A servo motor is bolted to a gearbox through this adapter, which must centre the two on each other and give access to a clamp between them. Distances run from the motor's mounting face.

- Motor: 90 square; 80 h7 pilot, 3 high; four M6 screws on a 100 circle, on the diagonals.
- Gearbox: face at 22.5; spigot 55.96 diameter, projecting 2.5 toward the motor; four M5 threads, 12 deep in aluminium, on a 69 circle, on the flats' centre lines.
- Clamp: turns inside, sweeping 53 diameter from 5 to 19. Its screw lies at 12, parallel to one flat and 16.5 off the axis, and takes a 5 mm hexagon key from outside.
- The key's opening must be closed in service against coolant.
- Motor reaction 42 Nm peak.
- Removable without opening the gearbox.
- Quantity: 2,000 a year.

Centring decides the process: the motor recess and the spigot bore are cut in one set-up, in a block of aluminium 6061 that is milled all over and anodised.

The recess is 80.025 mm wide and 4 mm deep, so the 3 mm pilot never bottoms. The 56 mm bore fits the spigot and leaves 1.5 mm round the turning clamp.

Four M5 screws go in from the motor side. Their counterbores are 12.5 mm deep, which sinks the heads well below the motor face. The remaining 10 mm of plate lets M5 x 20 screws engage the aluminium by two diameters. The motor's own M6 threads are 14 mm deep and blind.

A port in one flat lines up with the clamp screw. Its 8.5 mm hole passes the key, and an M10 thread 12 mm deep takes a plug.

CAD program (FreeCAD, mm):

```python
"""Motor plate."""

import math

import FreeCAD as App
import Part
from FreeCAD import Vector

FRAME = 90
CORNER_D = 118
PLATE_TOP = 22.5
EDGE = 0.5
MOTOR_PILOT_D, MOTOR_PILOT_DEPTH, MOTOR_CIRCLE, MOTOR_THREAD, MOTOR_THREAD_DEPTH = 80, 4, 100, 6, 14
MOTOR_RECESS_D = MOTOR_PILOT_D + 0.025  # the middle of G7
SPIGOT_D = 56
SCREW_CLEAR = 5.5
COUNTERBORE_D = 9
NECK_CIRCLE = 69
PLATE_SCREW_Z = 12.5
PLUG = 10
PLUG_DEPTH = 12
PITCH = {3: 0.5, 4: 0.7, 5: 0.8, 6: 1, 8: 1.25, 10: 1.5}
TAP_DRILL = {3: 2.5, 4: 3.3, 5: 4.2, 6: 5, 8: 6.8, 10: 8.5}
DRILL_POINT = 140
CLAMP_Z = 12
CLAMP_X = 16.5


def polar_points(radius, count, start=0):
    angles = [math.radians(start + i * 360 / count) for i in range(count)]
    return [Vector(radius * math.cos(a), radius * math.sin(a), 0) for a in angles]


MOTOR_HOLES = polar_points(MOTOR_CIRCLE / 2, 4, 45)
PLATE_SCREWS = polar_points(NECK_CIRCLE / 2, 4)


def round_step(d, z0, z1):
    """A turned diameter between two heights."""
    return Part.makeCylinder(d / 2, z1 - z0, Vector(0, 0, z0))


def break_rims(part, size, *rims):
    """Chamfers the circular edges given as (diameter, height)."""
    circles = [e for e in part.Edges if isinstance(e.Curve, Part.Circle)]
    edges = [
        e for e in circles
        if any(abs(2 * e.Curve.Radius - d) < 0.1 and (e.Curve.Center - Vector(0, 0, z)).Length < 0.01 for d, z in rims)
    ]
    return part.makeChamfer(size, edges)


def drilled_depth(thread, depth):
    return depth + 3 * PITCH[thread]


def point_length(d):
    return d / 2 / math.tan(math.radians(DRILL_POINT / 2))


def tapped_hole(thread, depth):
    """The room of a blind tapped hole, from z = 0 down."""
    core, floor = TAP_DRILL[thread], -drilled_depth(thread, depth)
    down = Vector(0, 0, -1)
    threaded = Part.makeCylinder(thread / 2, depth, Vector(0, 0, 0), down)
    drilled = Part.makeCylinder(core / 2, -floor - depth, Vector(0, 0, -depth), down)
    point = Part.makeCone(core / 2, 0, point_length(core), Vector(0, 0, floor), down)
    return threaded.fuse([drilled, point]).removeSplitter()


def from_below(shape, places):
    turned = shape.rotated(Vector(0, 0, 0), Vector(1, 0, 0), 180)
    return [turned.translated(place) for place in places]


def flange():
    block = Part.makeBox(FRAME, FRAME, PLATE_TOP, Vector(-FRAME / 2, -FRAME / 2, 0))
    return block.common(round_step(CORNER_D, 0, PLATE_TOP))


plate = flange()
plate = plate.makeChamfer(EDGE, [e for e in plate.Edges if e.BoundBox.ZLength < 0.01])
plate = plate.cut(round_step(MOTOR_RECESS_D, 0, MOTOR_PILOT_DEPTH))
plate = plate.cut(round_step(SPIGOT_D, MOTOR_PILOT_DEPTH, PLATE_TOP))
plate = break_rims(plate, EDGE, (MOTOR_RECESS_D, 0), (SPIGOT_D, PLATE_TOP))

for place in PLATE_SCREWS:
    plate = plate.cut(Part.makeCylinder(SCREW_CLEAR / 2, PLATE_TOP, place))
    plate = plate.cut(Part.makeCylinder(COUNTERBORE_D / 2, PLATE_SCREW_Z, place))

for hole in from_below(tapped_hole(MOTOR_THREAD, MOTOR_THREAD_DEPTH), MOTOR_HOLES):
    plate = plate.cut(hole)

# port for the clamp screw's key
port = Vector(CLAMP_X, FRAME / 2, CLAMP_Z)
inward = Vector(0, -1, 0)
plate = plate.cut(Part.makeCylinder(TAP_DRILL[PLUG] / 2, FRAME / 2, port, inward))
plate = plate.cut(Part.makeCylinder(PLUG / 2, PLUG_DEPTH, port, inward))

result = plate
Part.show(result)
```
